Every joint of a crawler chain turns on a hardened pin of 14.05 mm, and this sleeve lies around it, held fast in two side links while the sprocket's teeth push on it from outside. The links are 9 mm thick and 24 mm apart, with eyes of 22.5 mm in the outboard one and 22.0 mm in the inboard one; the sleeve is pressed in from outboard and ends flush with both. A lip seal, 18 mm outside and 3 mm wide, must fit within each end to keep grease in and grit out, the chain pulls with up to 11.5 kN, and 10,320 are needed a year.

Grit and sliding contact inside, sprocket teeth outside: both surfaces must be hard over a tough core. I use 16MnCr5, case-hardened, and at this volume it is cold-formed as a cup and pierced, with little waste.

It is 42 mm long, the width over both links. The outside is stepped: 22.55 mm for the first 9 mm, then 22.05 mm. The thinner end passes freely through the outboard eye, so both ends begin to grip only over the last 9 mm and the press stroke stays short and light.

The bore is 14.35 mm, which leaves 0.15 mm for grease all round the pin and a 3.85 mm wall. Over the 35.6 mm between the seals, 11.5 kN gives 23 MPa on the pin.

Each end has a recess of 18 mm, 3.2 mm deep, so a seal lies just below the face. After hardening, the outside is ground.

CAD program (CadQuery, mm):

```python
"""Bushing. Pressed in by a flat ram, which stops on the face of the link. Its seals lie sunk in its ends."""

from math import dist
import cadquery as cq

LEAD_IN = 0.5
PRESS = 0.05
INNER_HALF = 12
LEAF = 9
PARTING_Y = INNER_HALF + LEAF
EYE_STEP = 0.5  # the outboard eyes are so much wider: the bushing's thin end passes through them freely, and both ends grip only over the last 9 mm
BUSH_D, BUSH_BORE, BUSH_HALF = 22, 14.35, PARTING_Y
CHAIN_SEAL, CHAIN_SEAL_SEAT = (13.4, 18, 3), 3.2  # lip, outside, width; depth of the recess in each end of a bushing


def both_ways(half):
    """The corners of a section that is the same on both sides of z = 0."""
    return [*half, *((r, -z) for r, z in reversed(half))]


def stepped_shank(d, start, step, end, fits=(PRESS, PRESS)):
    """The corners of a pin or bushing along z, from its thick outboard end. fits: by how much each end exceeds its eye."""
    thick, thin = (d + EYE_STEP + fits[0]) / 2, (d + fits[1]) / 2
    return [(thick, start), (thick, step), (thin, step + EYE_STEP), (thin, end)]


BUSH_OUTSIDE = stepped_shank(BUSH_D, -BUSH_HALF, -INNER_HALF, BUSH_HALF)
BUSH_INSIDE = both_ways([(CHAIN_SEAL[1] / 2, BUSH_HALF), (CHAIN_SEAL[1] / 2, BUSH_HALF - CHAIN_SEAL_SEAT), (BUSH_BORE / 2, BUSH_HALF - CHAIN_SEAL_SEAT)])
points = [*BUSH_OUTSIDE, *BUSH_INSIDE]
chamfers = [0, 3, 5, 8]
size = LEAD_IN

result = (
    cq.Workplane("XZ")
    .polyline(points)
    .close()
    .revolve(360, (0, 0), (0, 1))
    .edges("%CIRCLE")
    .filter(lambda e: any(dist((e.radius(), e.Center().z), points[k]) < 1e-4 for k in chamfers))
    .chamfer(size)
)
```
